Where a 7.8 mm cable leaves a servo motor's plastic cap, water must be kept out to IP65. The datum is the cap's outer sealing face, square to the cable, with depth measured inwards. The seat round the cable is a cone, 12.2 mm across at the face and 8.1 mm at a depth of 2 mm. A metal flange of 10.4 mm, fixed on the cable, and a clamp plate round it come down flush on the face and stay there; they also take any pull on the cable. The place can reach 105 °C, and the motor maker builds 30,000 a year.

The cone and the flat pressure from above invite a rubber wedge: pushed down, it closes on seat and jacket at once. It is a solid ring of NBR, compression moulded, with no undercut.

It is drawn at its free size. It stands 0.3 mm above the face, and flange and clamp are to take that up when they are screwed home. The bore is 7.3 mm, so it already grips the jacket by 0.5 mm on the diameter before it is pressed. Outside it is 9.8 mm, straight to a depth of 1 mm so that no thin lip is caught under the clamp, then it tapers to 8.4 mm at a depth of 1.6 mm, where it ends. The jacket spreads it to 10.2 mm, so the lower end of the straight part just meets the cone, and the last 0.3 mm wedges it in.

A ring that followed the whole cone, 11.9 mm at the top and 2.1 mm deep, could not be pressed home. It would hold 107 mm³ of rubber, and seat, jacket and flange leave 69 mm³. Rubber hardly loses volume under pressure, so such a ring would hold the clamp off the face or be forced past the jacket into the cap. This one holds 58 mm³, or 83% of the space, and leaves room for heat and for a thick cable.

At 105 °C NBR is at the top of its range. The ring will harden with the years, and this is to be tested on aged pieces.

The model, in CadQuery:

```python
"""Power grommet, at its free size. z = 0 is the cap's sealing face and z points outwards along the cable, so depths are negative."""

import cadquery as cq

GROMMET_SQUEEZE = 0.3
GROMMET_GRIP = 0.25
GROMMET_WALL, GROMMET_TIP = 1, 0.3  # how far the outside stands beyond the jacket's radius, above and at the inner end
GROMMET_STRAIGHT, GROMMET_END = 1, 1.6  # depths; the rubber fills 83% of its space
POWER = dict(cable=7.8)

r = POWER["cable"] / 2
result = (
    cq.Workplane("XZ")
    .polyline([
        (r - GROMMET_GRIP, GROMMET_SQUEEZE),
        (r + GROMMET_WALL, GROMMET_SQUEEZE),
        (r + GROMMET_WALL, -GROMMET_STRAIGHT),
        (r + GROMMET_TIP, -GROMMET_END),
        (r - GROMMET_GRIP, -GROMMET_END),
    ])
    .close()
    .revolve(360, (0, 0, 0), (0, 1, 0))
)
```
